Two of these wheels drive and steer a 7.5 kg robotic mower on wet grass and 15% slopes. Datum: the axle, and the wheel's inboard plane as z 0, with z outward.
- The axle runs 92 mm above the lawn, in an arch of 103 mm radius.
- A steel hexagon hub, 19 mm across flats, reaches from z 20.5 to 40.5. Its outer end has an M5 thread for a screw with a 15 mm washer.
- A fixed housing reaches in from inboard: 90 mm across to z 10, with its flange and screws, 50 mm to z 13.5, and 42 mm to z 20.
- A trim cap of 142 mm sits on the outboard face at z 51. Its four hooks, 90 degrees apart at radius 62 to 64.5, catch 10 mm below that face.
- Torque: 2 N m lasting, 4 N m peak. Load: 37 N, perhaps on one edge.
- The moulds have no collapsing cores.
- 60,000 a year.

Grip on wet grass needs spikes, and spikes all round a drum would normally lock it in its mould. I mould the wheel in ABS and give each of 36 spikes its own 10 degree sector. The parting line steps from spike to spike, so two plain halves draw straight.

The spikes stand in three rows of twelve, at z 9, 26 and 42, so that their grip is spread over the width. Each rises 16 mm from the drum, tapers from 13 to 9 mm, and is hollow from the inboard side to keep the walls even.

A web near the outboard face and eight spokes carry the load to the hub. They leave the inboard side open for the fixed housing. The hexagon socket has two crush ribs on each flat, which take up play when the drive reverses. The screw clamps the 2.5 mm socket floor against the hub's end.

Between the web and the outer ring a gap lets the cap's hooks through to catch under the ring.

The part in FreeCAD (millimetres):

```python
"""Wheel."""

import math

import FreeCAD as App
import Part
from FreeCAD import Vector

WALL = 2.5  # nominal
AXLE_Z = 92
WHEEL_W = 51
DRUM_R = 76
SPIKES, SPIKE_ROWS, SPIKE_FOOT, SPIKE_TIP = 12, (9, 26, 42), 13, 9
SPOKES, WEB_Z, CAP_SEAT_R = 8, 43, 64
CAP_CATCH = WHEEL_W - WEB_Z + 2
WHEEL_SOCKET_Z, WHEEL_WASHER = 24, (5.3, 15, 1.2)
HUB_HEX = 19


def tan(degrees):
    return math.tan(math.radians(degrees))


def polar(radius, degrees, z=0):
    return Vector(radius * math.cos(math.radians(degrees)), radius * math.sin(math.radians(degrees)), z)


def turned(shape, degrees):
    return shape.rotated(Vector(0, 0, 0), Vector(0, 0, 1), degrees)


def revolved(points, arc=360):
    """The outline of (radius, height) points, turned about Z from the XZ plane."""
    outline = Part.makePolygon([Vector(r, 0, z) for r, z in points + points[:1]])
    return Part.Face(outline).revolve(Vector(0, 0, 0), Vector(0, 0, 1), arc)


def inset(points, distance):
    """A convex, anticlockwise outline with each side moved inward."""
    moved = []
    for before, point, after in zip(points[-1:] + points[:-1], points, points[1:] + points[:1]):
        a, b = (point - before).normalize(), (after - point).normalize()
        moved.append(point + (b - a) * (distance / a.cross(b).z))
    return moved


def drafted(points, z0, z1, draft):
    """The outline at z0, drawn to z1 and narrowing on the way."""
    sections = []
    for outline, z in ((points, z0), (inset(points, abs(z1 - z0) * tan(draft)), z1)):
        sections.append(Part.makePolygon([p + Vector(0, 0, z) for p in outline + outline[:1]]))
    return Part.makeLoft(sections, True, True)


def rib(length, width, z0, z1, x, draft):
    """A rib of that size at its root z0, which narrows toward z1."""
    x0, x1, y = x - length / 2, x + length / 2, width / 2
    return drafted([Vector(x0, -y, 0), Vector(x1, -y, 0), Vector(x1, y, 0), Vector(x0, y, 0)], z0, z1, draft)


def hexagon(across):
    """With a flat toward +x."""
    return [polar(across / math.sqrt(3), 30 + 60 * k) for k in range(6)]


def rounded_hexagon(across, radius, z):
    """The hexagon grown by the radius, with round corners."""
    arcs = [[corner + polar(radius, 60 * k + a, z) for a in (0, 30, 60)] for k, corner in enumerate(hexagon(across))]
    edges = []
    for arc, following in zip(arcs, arcs[1:] + arcs[:1]):
        edges.append(Part.Arc(*arc).toShape())
        edges.append(Part.LineSegment(arc[2], following[0]).toShape())
    return Part.Wire(edges)


def ribbed(across, z0, z1, ribs, turn=0):
    """A hexagonal hole from its mouth z0 up to z1, with draft, whose crush ribs stand straight on the outline."""
    depth = z1 - z0
    core = Part.makeLoft([rounded_hexagon(across, 0.05 + depth * tan(0.6), z0), rounded_hexagon(across, 0.05, z1)], True, True)
    straight = drafted(hexagon(across), z0, z1, 0)
    slot = Part.makeBox(across, 1, depth - 0.8, Vector(1, -0.5, z0 + 0.8))
    return core.cut([turned(slot, turn + k * 360 / ribs).cut(straight) for k in range(ribs)])


SECTOR = 360 / SPIKES / len(SPIKE_ROWS)


def sectors():
    """Each spike has a sector of the drum to itself, so that the wheel draws straight: its turn and height."""
    return [(k * SECTOR, SPIKE_ROWS[k % len(SPIKE_ROWS)]) for k in range(SPIKES * len(SPIKE_ROWS))]


def make_spike():
    """Along x; it is hollow, and open on the inboard side."""
    root, foot, tip, wall = DRUM_R - 1, SPIKE_FOOT / 2, SPIKE_TIP / 2, 2.2
    spike = Part.makeCone(foot, tip, AXLE_Z - root)
    spike.Placement = App.Placement(Vector(root, 0, 0), App.Rotation(Vector(0, 1, 0), 90))
    spike = spike.makeFillet(1.8, [e for e in spike.Edges if e.CenterOfMass.x > AXLE_Z - 0.1])
    y0, y1 = foot - wall, tip - wall + 0.2
    hollow = [Vector(root - 1, -y0, 0), Vector(AXLE_Z - wall, -y1, 0), Vector(AXLE_Z - wall, y1, 0), Vector(root - 1, y0, 0)]
    return spike.cut(drafted(hollow, -foot, 2, 3))


mouth, floor, boss = WHEEL_SOCKET_Z, WEB_Z - WALL, HUB_HEX + 2 * WALL + 0.3
rim, lip = DRUM_R - WALL - 0.3, WHEEL_W - WALL
spike, treads = make_spike(), {}
drum = turned(Part.makeCylinder(DRUM_R, 3 * WHEEL_W, Vector(0, 0, -1.5 * WHEEL_W)), 180)
for z in SPIKE_ROWS:
    tread = turned(revolved([(rim + 1, 0), (DRUM_R + 1, 0), (DRUM_R + 1, WHEEL_W), (rim + 1, WHEEL_W)], SECTOR), -SECTOR / 2)
    for lean in (-0.6, 0.6):  # draft both ways from the spike
        tread = tread.common(drum.rotated(Vector(0, 0, 0), Vector(0, 1, 0), lean).translated(Vector(0, 0, z)))
    treads[z] = tread.fuse(spike.translated(Vector(0, 0, z)))

spoke_disc = revolved([(8, mouth + 1), (17, mouth + 1), (rim + 1, 9), (rim + 1, lip + 1),
                       (CAP_SEAT_R + 1.2, lip + 1), (CAP_SEAT_R + 1.2, WEB_Z), (8, WEB_Z)])
spoke_rib = rib(DRUM_R, 2.4, WHEEL_W, 5, DRUM_R / 2 + 5, 0.6)
spokes = [spoke_disc.common(turned(spoke_rib, (k + 0.5) * 360 / SPOKES)) for k in range(SPOKES)]

# the seams of the round faces lie within a spoke
ring = turned(revolved([(rim + 0.5, 0), (rim + 1.2, 0), (rim + 1.2, WHEEL_W), (CAP_SEAT_R + 1, WHEEL_W), (CAP_SEAT_R + 0.12, WHEEL_W - 1.5),
                        (CAP_SEAT_R, WHEEL_W - CAP_CATCH), (CAP_SEAT_R + 2, WHEEL_W - CAP_CATCH), (CAP_SEAT_R + 2.15, lip), (rim, lip)]), 180 / SPOKES)
web = turned(Part.makeCylinder(CAP_SEAT_R - 4, 2, Vector(0, 0, WEB_Z - 2)), 180 / SPOKES)
hub = drafted(hexagon(boss + 0.3), WEB_Z, mouth, 0.6)

wheel = ring.multiFuse([web] + spokes)
wheel = wheel.multiFuse([turned(treads[z], turn) for turn, z in sectors()])
wheel = wheel.fuse(hub).removeSplitter()

# chamfer around the top of the drum
wheel = wheel.cut(revolved([(DRUM_R - 2.5, WHEEL_W + 1), (DRUM_R + 1, WHEEL_W - 2.5), (DRUM_R + 1, WHEEL_W + 1)]))
wheel = wheel.cut(ribbed(HUB_HEX - 0.08, mouth, floor, 12, 15))  # two crush ribs on each flat of the hub
wheel = wheel.cut(drafted(hexagon(HUB_HEX + 1.4), mouth, mouth + 1, 30))
wheel = wheel.cut(Part.makeCylinder(WHEEL_WASHER[0] / 2 + 0.1, WHEEL_W))

result = wheel
Part.show(result)
```
